This plate closes one end of a hinged robot module and bolts face to face with the next module, in line or turned a quarter turn. That module's face is 52 mm square, with M3 clearance holes on a 30 mm square. Measured from the face's centre, two 3 mm plates stand square on the inside. One has its outer face 22.2 mm to the left and a key 19.85 mm high; the other has its right-hand face 7.8 mm to the right and a key 41.85 mm high. Both keys are centred in height and 2.8 mm long, and must not stand out of the mating face. Motor plugs of 7.8 × 2.5 mm and a 12.7 mm wide ribbon pass through the middle. The joint's motor stalls at 0.31 N m. Use is indoors, and 90 are needed a year.

Two standing plates, a bolted face and a passage for cables all share one 52 mm square. I cut it from 3 mm acrylic by laser: the 2.8 mm keys then end 0.2 mm below the mating face, and 90 a year need no tool.

One cross-shaped window does two jobs. Its tall bar is 42 mm high and ends 7.8 mm right of centre; its wide bar is 20 mm high and starts 22.2 mm left. Each standing plate therefore lies against a window end, which locates it while the cement cures, with 0.15 mm of play in height. The rest of the window passes plugs and ribbon.

The four 3.2 mm holes keep at least 3.4 mm of plate between their edge and the window. The thinnest strip along the outer edge, 3.8 mm, is beside the left-hand plate. The square hole pattern gives the quarter turn.

The model, in CadQuery:

```python
"""Body end plate."""

import cadquery as cq

SHEET = 3
SIDE = 52
ARM_PLAY = 0.8
OUTER_X = -SIDE / 2
INNER_X = OUTER_X + SHEET + ARM_PLAY
BOLT_SQUARE, M3_HOLE = 30, 3.2  # the Y1 module face: it mates in line or turned 90 deg
CORNERS = [(x * BOLT_SQUARE / 2, y * BOLT_SQUARE / 2) for x, y in ((-1, 1), (1, 1), (1, -1), (-1, -1))]
WINDOW, WINDOW_W, WINDOW_H = 20, 40, 42  # a cross of two bars
SERVO_GAP = 0.4
LUG_Z = 26.6
SERVO_X = INNER_X + SHEET + SERVO_GAP
SERVO_PLATE_X = SERVO_X + LUG_Z - SHEET
bars = [(-WINDOW / 2, SERVO_PLATE_X + SHEET, WINDOW_H), (INNER_X, WINDOW_W / 2, WINDOW)]

plate = cq.Workplane("XY").rect(SIDE, SIDE).extrude(SHEET)
for left, right, height in bars:
    bar = cq.Workplane("XY").center((left + right) / 2, 0).rect(right - left, height).extrude(SHEET)
    plate = plate.cut(bar)

plate = plate.faces(">Z").workplane(origin=(0, 0, SHEET)).pushPoints(CORNERS).hole(M3_HOLE)

result = plate
```
